Design the grip and main weight of a steel-tip dart. The whole dart should weigh 20 to 28 g; its other parts come to 4 g.

Front: a 2.35 mm hardened point is pressed in, with 7 mm of its length held. The dart is stored standing on this end, on wood with a 2.6 mm hole for the point, and its neighbours are 27 mm away.

Rear: a bought shaft screws in. It has a 2BA stud, 4.7 x 0.81 mm and 7.5 mm long, and a 6.4 mm collar. Beside the collar the stud is relieved to 3.6 mm over 1.5 mm. A 3.5 x 1 mm O-ring there must be squeezed, to stop the shaft working loose.

Sweaty fingers hold it, and other darts hit it. Production is 36,000 a year.

Brass packs weight into a slim grip and cuts fast, so the barrel is turned from C360 bar and nickel plated against sweat. It is 54 mm long and 9 mm across at most. Its 2,340 mm³ at 8.5 g/cm³ weigh 20 g, which makes a 24 g dart.

Two 9 mm bands, each 10 mm long, take the knurl, and a 6.5 mm waist between them gives the fingers a place to settle. The nose narrows to 5.5 mm, still wide enough to stand over a 2.6 mm hole. Its 2.33 mm seat grips the point by 0.02 mm and is 7.5 mm deep, so the point can't bottom.

At the rear the barrel matches the 6.4 mm collar. The thread is 9 mm deep, with the tapping drill going on to 11 mm. A 5.2 mm counterbore, 1.3 mm deep, leaves the O-ring 0.8 mm round the relieved stud, a squeeze of a fifth. The price is thin brass: 0.85 mm beside the thread and less at the counterbore.

CAD program (CadQuery, mm):

```python
"""Dart barrel."""

import cadquery as cq

THREAD_D = 4.7
THREAD_DEEP = 9
TAP_DRILL, TAP_DRILL_DEEP, SEAT_DEEP = 3.9, 11, 7.5
GLAND_D = 5.2
GLAND_DEEP = 1.3
GLAND_LEAD = 0.25
POINT_SEAT = 2.33
BARREL_L, BARREL_D, WAIST_D, NOSE_D, TAIL_D = 54, 9, 6.5, 5.5, 6.4
KNURLS = ((4, 14), (33, 43))
BARREL = [(NOSE_D / 2, 0), (BARREL_D / 2, KNURLS[0][0]), (BARREL_D / 2, KNURLS[0][1]), (WAIST_D / 2, KNURLS[0][1] + 3),
          (WAIST_D / 2, KNURLS[1][0] - 3), (BARREL_D / 2, KNURLS[1][0]), (BARREL_D / 2, KNURLS[1][1]),
          (TAIL_D / 2, KNURLS[1][1] + 3), (TAIL_D / 2, BARREL_L)]


def turned(outline):
    """A solid about z from its (radius, z) outline."""
    return (
        cq.Workplane("XZ")
        .polyline([(0, outline[0][1]), *outline, (0, outline[-1][1])])
        .close()
        .revolve(360, (0, 0, 0), (0, 1, 0))
    )


barrel = (
    turned(BARREL)
    .faces(">Z").workplane().cskHole(GLAND_D, GLAND_D + 2 * GLAND_LEAD, 90, GLAND_DEEP)
    .faces(">Z").workplane().hole(THREAD_D, THREAD_DEEP)
    .faces(">Z").workplane().hole(TAP_DRILL, TAP_DRILL_DEEP)
    .faces("<Z").workplane().hole(POINT_SEAT, SEAT_DEEP)
)

result = barrel
```
